- Job: floor and lower side walls of a square vacuum chamber, 197 mm wide and high inside.
- Datum: front end of the tube; heights from the chamber's centre.
- A roof piece closes it from above and carries three pipe ports. A flange closes the front end and a flat plate the rear, 289 mm behind the datum. All joints must be vacuum tight.
- Stiffening hoops surround the tube from 25.2 to 28.2 mm, 112 to 116 mm and 200 to 204 mm behind the datum. The last two do not touch the side walls between 10 and 74 mm below centre, where strip heaters pass.
- Heat spreaders lie flat on the side walls up to 90 mm above centre.
- Load: a full atmosphere outside, 0.101 MPa, at up to 250 °C.
- Inside: water vapour, nitrogen, alcohol wipes; no paint or plating allowed.
- 600 a year.

304 resists the vapour without paint or plating, and welds tight. Its dark oxide finish radiates heat well. The piece is a U folded from 3 mm sheet, 203 mm wide outside and 289 mm long, with 6 mm inside radii that wipe clean.

The longest stretch without a hoop is 85 mm, from the last one to the rear plate. There the wall bends with 0.101 x 85² / 12 = 61 N·mm per mm, which in 3 mm sheet gives 41 MPa. A 2 mm wall would see 91 MPa. I keep 3 mm for the areas beside the heaters, where two hoops stand clear of the wall.

A closed square tube cannot come off the brake, so the roof is separate. The sides rise to 51.5 mm above centre, 50 mm short of the roof's outside. That puts both seams on flat wall, where a torch reaches, and away from the ports and the heaters. The seams do run under the spreaders, so they are dressed flush.

The part in build123d (millimetres):

```python
"""Chamber trough."""

from build123d import *

SHEET = 1.2
BORE, LENGTH = 197, 292
WALL = 3
BEND_R = 9
OUTSIDE = BORE / 2 + WALL
SEAM = OUTSIDE - 50  # where roof and trough meet


def bent(corners, t=SHEET, radius=None):
    """Section of a folded sheet. The metal lies left of the corners; radius is the bend's outside one, and if none is given the inside radius is one thickness."""
    with BuildSketch() as section:
        with BuildLine():
            FilletPolyline(*corners, radius=radius or 2 * t)
            offset(amount=t, side=Side.LEFT)
        make_face()
    return section.sketch


def channel(half, web, tips, t=SHEET, radius=None):
    """Section of a U: half its outside width, and the heights of its web's outside and of its tips."""
    x = half if tips < web else -half
    return bent([(x, tips), (x, web), (-x, web), (-x, tips)], t, radius)


with BuildPart() as trough:
    with BuildSketch():
        add(channel(OUTSIDE, -OUTSIDE, SEAM, WALL, BEND_R))
    extrude(amount=WALL - LENGTH)

result = trough.part
```
